Two of these run fore and aft under a drone and carry its payload. Positions are from the hub's centre, + toward the tail.

- Hung from two rubber dampers, at −100 and +100 mm. Each is held by a clamp 12 mm wide, bored for 12 mm. An M4 stud comes down through the clamp and reaches 3 mm below the top of a 12 mm round.
- Two cross bars, 10 mm wide, grip it at +22 and +134 mm in 12.02 mm bores. Each has a vertical 2 mm spring pin through its middle.
- Payload 6 kg, 3 g on landing: 45 N down at each cross bar.
- The payload must not creep along. Its antennas pass the swinging skids with only 12.5 mm to spare.
- As light as is sensible. 80 a year; cold and wet.

The clamps and bores ask for a 12 mm round. A tube does it at less than half the mass of a bar: aluminium 6061-T6 with a 1 mm wall, sawn to 254 mm and anodised.

The worst place is the rear damper, where the rear cross bar overhangs by 34 mm: 45 × 34 = 1530 N mm. With the stud's hole in the top wall that gives about 26 MPa, so a thicker wall would only add mass.

Friction alone should not set the payload's place. The top wall therefore has a 4.5 mm hole at each damper, which the stud enters, and a 2 mm hole goes through both walls at each cross bar for its pin. All four are drilled in one jig, so the two rails match.

The ends stand 12 mm beyond the front stud and 8 mm beyond the rear pin, which covers the full width of clamp and bar.

The model, in FreeCAD:

```python
"""Rail. The dampers' studs and the cross bars' pins enter it, so that the antennas keep their place beside the swinging skids.
It lies along z, toward the tail, from its front end, which is 112 ahead of the hub's centre; +x is up."""

import FreeCAD as App
import Part
from FreeCAD import Vector

CLEAR = {2.2: 2.5, 2.9: 3.2, 3: 3.4, 4: 4.5, 5: 5.5}
SPRING_PIN_D = 2
TUBE_WALL = 1
RAIL_D = 12
RAIL_FRONT = -112
RAIL_L = 254
DAMPER_Y = 100
MOUNT_Y = 78
BAR_Y = 56
X = Vector(1, 0, 0)


def both(half):
    return -half, half


def hole(shape, d, start, way, depth):
    """A hole from start along way."""
    return shape.cut(Part.makeCylinder(d / 2, depth, start, way))


def tube(d, wall, length):
    return Part.makeCylinder(d / 2, length).cut(Part.makeCylinder(d / 2 - wall, length))


RAIL_STUD_HOLES = [y - RAIL_FRONT for y in both(DAMPER_Y)]
RAIL_PIN_HOLES = [MOUNT_Y + y - RAIL_FRONT for y in both(BAR_Y)]

rail = tube(RAIL_D, TUBE_WALL, RAIL_L)
for z in RAIL_STUD_HOLES:
    rail = hole(rail, CLEAR[4], Vector(0, 0, z), X, RAIL_D)
for z in RAIL_PIN_HOLES:
    rail = hole(rail, SPRING_PIN_D, Vector(-RAIL_D, 0, z), X, 2 * RAIL_D)

result = rail
Part.show(result)
```
